In a 12 V, 100 A power supply, this conductor takes the current from the transformer's centre tap to the circuit board. Datum: first board slot, along the row; heights from the board's top; mm.

- Current: 111 A rms, at most 5 A/mm² along the conductor.
- Transformer: ends at −2.5. Its copper foil, 1.2 thick, reaches on to 5.5 and stands from 2 to 22 high, to be soldered flat against one side.
- Board: 1.6 thick, with plated slots 1.8 x 4.2, long side along the row, at 0, 21.6, 27, 32.4 and 37.8.
- Neighbours: similar conductors 4.5 to each side, centre to centre, each with its own foil.
- Height available: 30.
- One per product, 100,000 a year.

Neighbours 4.5 mm away leave no width, but there is height, so the conductor is a flat copper bar standing on edge. At 1.5 mm thick it leaves 1.8 mm between one foil and the next bar.

For 5 A/mm² a height of 15 mm would do. The foil is soldered up to 22 mm, so the bar is 22 mm high and takes its full face. That gives 33 mm² and 3.4 A/mm².

Five legs, 3 mm wide, go down through the slots and stand 1.4 mm out below the board for soldering. The four at the far end feed the board. If they take all the current, each 4.5 mm² leg sees 6.2 A/mm²; they are short, but their temperature should be measured.

The bar is 42.2 mm long and has no bends, so it is blanked in one stroke and tinned for soldering. Its upper corners are rounded to 2 mm, and the legs' tips to 0.75 mm, which also helps them into the slots.

CAD program (FreeCAD, mm):

```python
"""Bus bar. Y runs along the row, with the first board slot at y = 274; z = 0 is the board's top."""

import FreeCAD as App
import Part
from FreeCAD import Vector

BAR_T = 1.5
BAR_LEG = 3
BAR_Y = 274
BAR_PITCH = 5.4
BAR_END = 2.2
BARS = {  # offsets from the middle, height, and the pitches at which legs stand
    "Bus bar": ((0,), 22, (0, 4, 5, 6, 7)),
    "Drain bus bar": ((-4.5, 4.5), 22, (0, 1, 2, 3)),
    "Return bus bar": ((-15, 15), 16, (1, 2, 3, 6, 9, 10)),
}
LEAD_L = 3


def bar_legs(name):
    return [(0, BAR_Y + k * BAR_PITCH) for k in BARS[name][2]]


def cross_edges(shape, z):
    """Edges along X at height z."""
    return [
        e
        for e in shape.Edges
        if all(abs(v.Z - z) < 1e-4 for v in e.Vertexes)
        and abs(e.Vertexes[0].Y - e.Vertexes[-1].Y) < 1e-4
    ]


name = "Bus bar"

legs = bar_legs(name)
height = BARS[name][1]
length = legs[-1][1] - legs[0][1] + 2 * BAR_END

bar = Part.makeBox(BAR_T, length, height, Vector(-BAR_T / 2, legs[0][1] - BAR_END, 0))
leads = [
    Part.makeBox(BAR_T, BAR_LEG, LEAD_L, Vector(-BAR_T / 2, y - BAR_LEG / 2, -LEAD_L))
    for _, y in legs
]

result = bar.multiFuse(leads).removeSplitter()
result = result.makeFillet(2, cross_edges(result, height))
result = result.makeFillet(0.75, cross_edges(result, -LEAD_L))

Part.show(result)
```
